This is the foot of an ornamental counter bell; it stands loose on the counter and carries a polished brass stand on its vertical axis. Measured from the counter, the stand's round collar, 11.2 mm across, seats at 27 mm, and its M5 × 0.8 stud reaches 9 mm below that seat, with thread run-out in the first 1.2 mm. A tap puts 50 N down on the bell up to 6.2 mm off the axis, and a missed tap puts 10 N down 35.5 mm off the axis, which must not tip it. The foot must fit a 90 mm circle, weigh no more than 170 g, match the stand in colour and survive decades of repolishing indoors. We need 3,000 a year.

Colour and repolishing call for solid brass, here CC754S. A solid pedestal of this outline would weigh about 0.4 kg, so it is gravity die cast hollow, with about 2.5 mm of wall in the dome. The wall thickens toward the cone, which lets the metal feed from the top.

The foot is 80 mm across and bears out to 39.6 mm, 4.1 mm beyond the missed tap, so that load can't tip it.

The M5 thread opens into the hollow, so it can be tapped right through. A counterbore of 5.5 × 2 mm clears the stud's run-out and lets the collar seat; about 6.4 mm of thread engages below it.

The rim, bead and steps are turned after casting. For that the foot has an inside recess, 69 mm across and 3 mm deep, where jaws can hold it without marking the outside.

The model, in OpenSCAD:

```openscad
// Base.

$fn = 180;

BASE_R = 40;
BASE_H = 27;
BASE_TOP_R = 5.4;
BOSS_Z = 17; // ceiling of the hollow
RECESS_R = 34.5; // turned in the foot, for the jaws that hold the base from inside
RECESS_H = 3;
FOOT_THREAD = 5;
FOOT_RELIEF_D = 5.5; // counterbore over the stud's run-out
FOOT_RELIEF = 2;

ARC_STEPS = 16; // segments in each arc of the profile
eps = 0.01;

function heading(p, q) = atan2(q[1] - p[1], q[0] - p[0]);

// Arc from p to q that leaves p at angle t; p itself is left out.
function arc(p, q, t) =
    let (a = heading(p, q) - t, d = norm(q - p) / sin(a))
    [for (i = [1:ARC_STEPS])
        let (b = a * i / ARC_STEPS)
        p + d * sin(b) * [cos(t + b), sin(t + b)]];

// Arcs through the points, each tangent to the one before; the first leaves at angle t.
function tangent_arcs(points, t, i = 0) =
    i >= len(points) - 1 ? [] :
    concat(
        arc(points[i], points[i + 1], t),
        tangent_arcs(points, 2 * heading(points[i], points[i + 1]) - t, i + 1)
    );

// The first arc has radius r, bulging left if positive and right if negative;
// any further arcs follow on tangentially.
function radius_arcs(points, r) =
    tangent_arcs(points,
        heading(points[0], points[1]) + asin(norm(points[1] - points[0]) / 2 / r));

module profile() {
    polygon([
        // hollow
        [0, BOSS_Z],
        [6, BOSS_Z],
        each tangent_arcs([[6, BOSS_Z], [8.8, 15.8], [19.5, 8.8], [27.5, 6.6], [33.6, 0]], 0),
        // rim
        [BASE_R - 0.4, 0],
        [BASE_R, 0.4],
        [BASE_R, 1],
        each radius_arcs([[BASE_R, 1], [BASE_R - 0.8, 1.8]], -0.8),
        // outside
        [38.6, 1.8],
        each radius_arcs([[38.6, 1.8], [37.4, 2.9]], -1.3),
        [36.4, 2.9],
        [36.3, 3.6],
        each radius_arcs([[36.3, 3.6], [30, 8.4], [21.2, 10.6]], -13),
        [21.2, 11.1],
        each tangent_arcs([[21.2, 11.1], [20.4, 11.9]], 90),
        each radius_arcs([[20.4, 11.9], [11, 18.6], [BASE_TOP_R, BASE_H]], 27),
        [0, BASE_H]
    ]);
}

module base() {
    rotate_extrude()
        difference() {
            profile();

            translate([-eps, BOSS_Z - eps])
                square([FOOT_THREAD / 2 + eps, BASE_H - BOSS_Z + 2 * eps]);
            translate([-eps, BASE_H - FOOT_RELIEF])
                square([FOOT_RELIEF_D / 2 + eps, FOOT_RELIEF + eps]);

            translate([-eps, -eps])
                square([RECESS_R + eps, RECESS_H + eps]);
        }
}

base();
```
